This deck ties together the two upright side plates of a 2.9 kg indoor robot and carries everything above them; one is needed a year. From the centre of its underside, x forward, the plates' inner faces lie at y = ±42.1, each with two M3 screws at x = ±47, z = 3 reaching 7.5 mm inward; bearing blocks underneath have M3 threads at (0, ±30), M4 posts stand at (−67, ±25.6) and (69.4, 0), a tilt sensor is screwed down with M3 at (±40, 0), and motor leads with 6 × 8 mm plugs rise at (29.9, 31.9) and (−29.9, −31.9). A front bumper bears on the deck at x = 81.5, a rear one centred on x = −80 is tied through (−67.5, 0), gears turn just outside the plates, and lifting the robot pulls the posts up with 60 N in all.

The gears rule out anything beyond the side plates, so I take a 163 mm circle, which reaches both bumpers, and cut it to 84.2 mm wide. That leaves straight edges about 140 mm long for the plates to bear on.

The side screws enter the edge at mid-height of a 6 mm sheet. An M3 thread leaves 1.5 mm above and below, and it runs 9 mm deep for 7.5 mm of screw. Thinner sheet would leave too little wall.

Polycarbonate takes knocks without cracking and is easily routed; the edge threads are cut in a jig. Under the lift, the front post takes 60 × 67 / 136.4 = 29.5 N, 22.4 mm beyond the plates' screws. Over the full width that is 1.3 MPa.

The lead holes are 11 mm, because a 6 × 8 plug measures 10 mm across its corners. The posts get 4.5 mm clearance holes, the blocks 3.4 mm, and the sensor's screws thread straight into the deck.

The part in build123d (millimetres):

```python
"""Lower deck."""

import math
from build123d import *

PITCH = {2: 0.4, 2.5: 0.45, 3: 0.5, 4: 0.7, 5: 0.8, 6: 1, 8: 1.25}
CLEAR = {2: 2.4, 2.5: 2.9, 3: 3.4, 4: 4.5, 5: 5.5, 6: 6.6}
EDGE = 0.3  # lead-in on the tapped holes in the edges
DECK_D, DECK_T, BASE_W = 163, 6, 84.2
PLATE_IN = BASE_W / 2
EDGE_SCREW_X, EDGE_THREAD = 47, 9
BLOCK_TOP_SCREW_OUT = 30
MODULE = 0.8
TEETH = 36
GEARBOX_L = 24
CAN_L = 37
MOTOR_UP = 9.5
OUTPUT_OFFSET = 7
OUTPUT_ANGLE = 135
OUTPUT_AT = (OUTPUT_OFFSET * math.cos(math.radians(OUTPUT_ANGLE)), OUTPUT_OFFSET * math.sin(math.radians(OUTPUT_ANGLE)))
PINION_UP = MOTOR_UP + OUTPUT_AT[1]
PINION_X = math.sqrt((MODULE * TEETH) ** 2 - PINION_UP ** 2)
MOTOR_X = PINION_X - OUTPUT_AT[0]
MOTOR_L = GEARBOX_L + CAN_L
CAP_L = 4
CUP_L = 24.5
CUP_WINDOW_AT = 7.5
CUP_BACK = MOTOR_L - CAP_L + CUP_L
MOTOR_WIRE_Y = CUP_BACK - CUP_WINDOW_AT - PLATE_IN
MOTOR_WIRE_HOLE = 11
POST_X, POST_Y, FRONT_POST_X = -67, 25.6, 69.4
POSTS = [(POST_X, -POST_Y), (POST_X, POST_Y), (FRONT_POST_X, 0)]
HOSE_D, HOSE_BORE = 25, 17
LOWER_BUMPER = (-80, 42, HOSE_D, HOSE_BORE)
LOWER_TIES = (0,)
TIE_HOLE_D = 5
INCLINOMETER_SCREW_X = 40


def tap_hole(d, depth):
    """What a blind tapped hole takes away, from z = 0 down: the thread, and the core hole 2 pitches deeper."""
    core, end = (d - PITCH[d]) / 2, depth + 2 * PITCH[d]
    with BuildPart(mode=Mode.PRIVATE) as hole:
        with BuildSketch(Plane.XZ):
            Polygon((0, 0), (0, -end - 0.6 * core), (core, -end), (core, -depth), (d / 2, -depth), (d / 2, -EDGE), (d / 2 + EDGE, 0), align=None)
        revolve(axis=Axis.Z)
    return hole.part


def facing(origin, normal):
    return Location(Plane(origin=origin, z_dir=normal))


def tie_holes(bumper, ties):
    return [(bumper[0] + bumper[2] / 2, y) for y in ties]


DECK_SCREWS = [(0, s * BLOCK_TOP_SCREW_OUT) for s in (-1, 1)]
LOWER_DECK_HOLES = {CLEAR[4]: POSTS, CLEAR[3]: DECK_SCREWS, TIE_HOLE_D: tie_holes(LOWER_BUMPER, LOWER_TIES),
                    MOTOR_WIRE_HOLE: [(s * MOTOR_X, s * MOTOR_WIRE_Y) for s in (-1, 1)]}
INCLINOMETER_SCREWS = [(s * INCLINOMETER_SCREW_X, 0) for s in (-1, 1)]
EDGE_SCREWS = [(i * EDGE_SCREW_X, j * PLATE_IN) for j in (-1, 1) for i in (-1, 1)]

with BuildPart() as deck:
    with BuildSketch():
        Circle(DECK_D / 2)
        Rectangle(DECK_D + 2, BASE_W, mode=Mode.INTERSECT)
    extrude(amount=DECK_T)
    for d, places in {**LOWER_DECK_HOLES, 3: INCLINOMETER_SCREWS}.items():
        with Locations(*places):
            Hole(d / 2)
    with Locations(*[facing((x, y, DECK_T / 2), (0, y, 0)) for x, y in EDGE_SCREWS]):
        add(tap_hole(3, EDGE_THREAD), mode=Mode.SUBTRACT)

result = deck.part
```
